- Carries a pan-tilt camera head on top of a robot's post, and lifts out with it by hand for transport.
- Above: the head's flat base, 66 mm across, with four M4 threads, 10 mm deep, on a 54 mm circle.
- Below: a sleeve with a 26.06 mm bore. Its top is 10 mm under the head's base, and the bore is free for 65 mm below that base. Near the top the sleeve reaches up to 22 mm from its axis.
- A lever with an M6 tip presses sideways through the sleeve, 23 mm below the head's base.
- Load: a head of 1.3 kg, whose pan motor gives up to 3 Nm, on a driving robot.
- Outdoors, in rain. 30 a year.

Head and sleeve are both round, so the stem is turned in 6061: a 26 mm tube under a 66 mm flange, in one piece.

The tube slides in the 26.06 mm bore by hand. It reaches 60 mm below the head, so 50 mm of it sits in the sleeve, about twice its diameter, and the head doesn't rock.

The lever's tip presses on one spot. A 5 mm wall stands that without denting inwards, and the 16 mm bore still takes out 26% of a solid stem's mass, flange included. To resist the pan motor, the tip and the bore opposite it have to hold 3 Nm / 0.013 m = 230 N by friction, which a clamping lever manages.

The flange is 5 mm thick and matches the head's base. That leaves 5 mm above the sleeve for the heads of the four M4 screws, which are 4 mm high and lie outside it. The stem is anodised.

CAD program (CadQuery, mm):

```python
"""Camera stem."""

import math
import cadquery as cq

HEAD_CIRCLE = 54
CLEAR = {2: 2.4, 3: 3.4, 4: 4.5, 5: 5.5, 6: 6.6, 8: 9}


def polar(r, angle):
    return r * math.cos(math.radians(angle)), r * math.sin(math.radians(angle))


def circle_of(d, count, start=0, at=(0, 0)):
    return [(at[0] + x, at[1] + y) for x, y in (polar(d / 2, start + k * 360 / count) for k in range(count))]


def turned(profile):
    """Revolves (diameter, z) points about z."""
    return cq.Workplane("XZ").polyline([(d / 2, z) for d, z in profile]).close().revolve(360, (0, 0), (0, 1))


CAMERA_STEM = [(16, -60), (25, -60), (26, -59.5), (26, -5), (66, -5), (66, 0), (16, 0)]


def make_camera_stem():
    holes = cq.Workplane("XY", origin=(0, 0, -5)).pushPoints(circle_of(HEAD_CIRCLE, 4, 45)).circle(CLEAR[4] / 2).extrude(5)
    return turned(CAMERA_STEM).cut(holes)


result = make_camera_stem()
```
